A robotic mower's floating shell stands on sprung posts. This part ties the two left ones, so that if a hard blow bends one, the other helps. Coordinates in mm: x forward, y left, z up.

- Posts: 8 mm, vertical, at (325, 100) and (-30, 122).
- Clips on each post leave a space of 4.4 mm for this part, from z = 174 in front and z = 228 behind.
- Each post slides 5 up and 4 down, also by itself, and must not jam.
- The posts' spacing may vary by 1 mm.
- A console wall stands at y = 85 from x = 38 to 230. A raised pad begins at y = 106 from x = 177 to 242.
- The deck below passes through x = -99, z = 226 and falls 8.3° forwards.
- Pull in a blow: 500 N.
- Damp, under the shell.
- 10,000 a year.

A straight bar between the posts would run into the raised pad. The rod therefore bends inward in plan and passes at y = 95, in the 21 mm lane between console and pad. At 16 mm wide it keeps about 2 mm to the console and 3 mm to the pad.

That detour puts the bar up to 15 mm off the line of pull. At 500 N a 3.5 x 16 mm section sees about 50 MPa from this, and about 100 MPa with the tension and the cranks added. Mild steel S235 carries it twice over.

It is pierced and blanked from 3.5 mm sheet, then cranked by 9.5° twice so that both eyes lie level, and zinc plated.

In 4.4 mm of space a rod of 4 mm sheet would have 0.4 mm of play. With one post fully up and the other down, the rod tilts by 9 / 355, which uses 0.35 mm across a 14 mm clip. That would leave 0.05 mm, and hot-rolled sheet of 4 mm may be 0.2 mm thicker, so the rod could jam between its clips. At 3.5 mm it has 0.9 mm of play: the tilt leaves 0.55 mm, and still 0.35 mm if the sheet is 0.2 mm thicker.

The front hole is 8.2 mm. The rear one is a slot, 13.2 x 8.4 mm. Together they let the spacing change by 2.7 mm each way. The tilt alone takes 1.5 mm of that: the eyes are 359.1 mm apart along the slope, and with 63 instead of 54 mm between their heights they stand √(359.1² - 63²) = 353.5 mm apart in plan, not 355. With 1 mm of change in the posts' spacing on top, the rod needs 2.5 mm; a slot of 10.8 mm would be 1 mm short at each end, and the posts would cock. The price is that at mid-travel a post gives way by about 2.7 mm before the other helps.

The model, in CadQuery:

```python
"""Left connecting rod."""

from math import atan2, cos, sin, tan
import cadquery as cq

POSTS = [(325, -100, 168), (325, 100, 168), (-30, -122, 222), (-30, 122, 222)]    # x, y and the height from which LINK_Z counts
LINK_Z, LINK_T, LINK_W, LINK_EYE, LINK_Y, LINK_SLOT = 6, 3.5, 16, 14, 95, 2.4    # the rods that tie each side's posts
CENTRERS = [(258, -126, 188), (258, 126, 188)]


def link_strip(width=100):
    """A connecting rod from the side: level at each eye, sloping between them."""
    (front, _, low), (rear, _, high) = POSTS[1], POSTS[3]
    level, r = LINK_EYE + 2, LINK_T
    angle = atan2(high - low, front - rear - 2 * level - (2 * r + LINK_T) * tan(atan2(high - low, front - rear) / 2))
    run = (high - low - (2 * r + LINK_T) * (1 - cos(angle))) / sin(angle)
    across, drop = sin(angle), 1 - cos(angle)    # of a bend with a radius of 1
    outer = r + LINK_T
    return (
        cq.Workplane("XZ", origin=(rear - level, LINK_Y + width / 2, high + LINK_Z))
        # underside, from rear to front
        .moveTo(0, 0)
        .line(2 * level, 0)
        .tangentArcPoint((r * across, -r * drop))
        .line(run * cos(angle), -run * sin(angle))
        .tangentArcPoint((outer * across, -outer * drop))
        .line(2 * level, 0)
        # top, back to the rear
        .line(0, LINK_T)
        .line(-2 * level, 0)
        .tangentArcPoint((-r * across, r * drop))
        .line(-run * cos(angle), run * sin(angle))
        .tangentArcPoint((-outer * across, outer * drop))
        .line(-2 * level, 0)
        .close()
        .extrude(width)
    )


def link_plan(height=300):
    """The left rod from above; it passes between the console and the raised pad, and its rear eye is a slot, for the rod's tilt and changes in the posts' spacing."""
    (front, y0, _), (rear, y1, _) = POSTS[1], POSTS[3]
    path = [(rear, y1), (CENTRERS[1][0] - 100, LINK_Y), (CENTRERS[1][0] + 25, LINK_Y), (front, y0)]
    outline = [(x, y - LINK_W / 2) for x, y in path] + [(x, y + LINK_W / 2) for x, y in path[::-1]]
    eyes = cq.Workplane("XY").pushPoints([path[0], path[-1]]).circle(LINK_EYE).extrude(height)
    slot = cq.Workplane("XY").pushPoints([path[0]]).slot2D(2 * LINK_SLOT + 8.4, 8.4).extrude(height)
    hole = cq.Workplane("XY").pushPoints([path[-1]]).circle(4.1).extrude(height)
    return cq.Workplane("XY").polyline(outline).close().extrude(height).union(eyes).cut(slot).cut(hole)


result = link_plan().intersect(link_strip())
```
